- Covers the angle sensor on the outer end of a motor in a wearable ankle, and holds its board down.
- Datum: outer face of the motor's flange, a disc 42 mm across and 2.5 mm thick, on a seat 46 mm across.
- Board: 1 mm thick, lying on the flange. Its plug socket stands 2.9 mm high, and the lead leaves to the rear. The lead is 3 mm thick, has a plug 7.8 mm wide at each end, and is plugged in before the cap goes on.
- Two M2 × 5 screws, 36 mm apart, go through cap and board into threads in the flange.
- The flange turns up to 25° either way when the belt is tensioned. Its four clamping screws and two spanner holes lie under the cap, which comes off first and goes back on at the flange's new angle.
- Outermost point of the ankle, so clothing rubs on it: keep within 7 mm of the datum.
- Sweat and knocks, no other load. 10 a year.

Board and socket reach 3.9 mm, so the cap is 4.4 mm deep inside with a 1 mm roof: 5.4 mm in all. It is sintered from PA12, which makes thin walls and inner bosses without tooling.

Two bosses of 6.6 mm stop 1 mm above the flange and clamp the board. The screw heads sit 2.8 mm up, in counterbores. That leaves 2.2 mm of screw in the 2.5 mm flange, and the heads lie 0.6 mm below the surface, where clothing cannot catch them. The outer edge is rounded by 0.8 mm for the same reason.

A 2.2 mm skirt runs round the flange and hides the gap. It ends 0.3 mm above the seat, so the bosses clamp the board before the skirt can touch down. A 4 mm notch in the 1.2 mm wall lets the 3 mm lead out to the rear. It runs on down through the skirt's whole 2.2 mm, so that the cap goes down over the plugged-in lead. A skirt closed all round would leave a window of 4 × 4.4 mm, and the 7.8 mm plug won't pass through that.

CAD program (CadQuery, mm):

```python
"""Motor cap."""

import cadquery as cq

PRINT_PLAY = 0.3
CLEAR = {2: 2.4, 2.5: 2.9, 3: 3.4, 4: 4.5, 5: 5.5, 6: 6.6, 8: 9}
FLANGE_T = 2.5
CAP_D, CAP_H, CAP_WALL, CAP_SCREW_R, CAP_SEAT = 46, 5.4, 1.2, 18, 2.8
THIN_PCB = 1
CAP_SCREWS = [(0, s * CAP_SCREW_R) for s in (-1, 1)]


def rods(points, d, z0, z1):
    return cq.Workplane("XY", origin=(0, 0, z0)).pushPoints(points).circle(d / 2).extrude(z1 - z0)


skirt_z = PRINT_PLAY - FLANGE_T  # a skirt round the flange
cap = (
    cq.Workplane("XY", origin=(0, 0, skirt_z))
    .circle(CAP_D / 2)
    .extrude(CAP_H - skirt_z)
    .faces(">Z")
    .edges()
    .fillet(0.8)
    .cut(rods([(0, 0)], CAP_D - 2 * CAP_WALL, -FLANGE_T, CAP_H - 1))
)

# bosses that clamp the board
cap = (
    cap.union(rods(CAP_SCREWS, 6.6, THIN_PCB, CAP_H))
    .cut(rods(CAP_SCREWS, CLEAR[2], 0, CAP_H))
    .cut(rods(CAP_SCREWS, 4.4, CAP_SEAT, CAP_H))
)

# the notch runs on through the skirt, to pass over the plugged-in lead
notch = (
    cq.Workplane("XY", origin=(-CAP_D / 2 - 1, 0, -FLANGE_T))
    .box(4, 4, CAP_H - 1 + FLANGE_T, centered=(False, True, False))
)

result = cap.cut(notch)
```
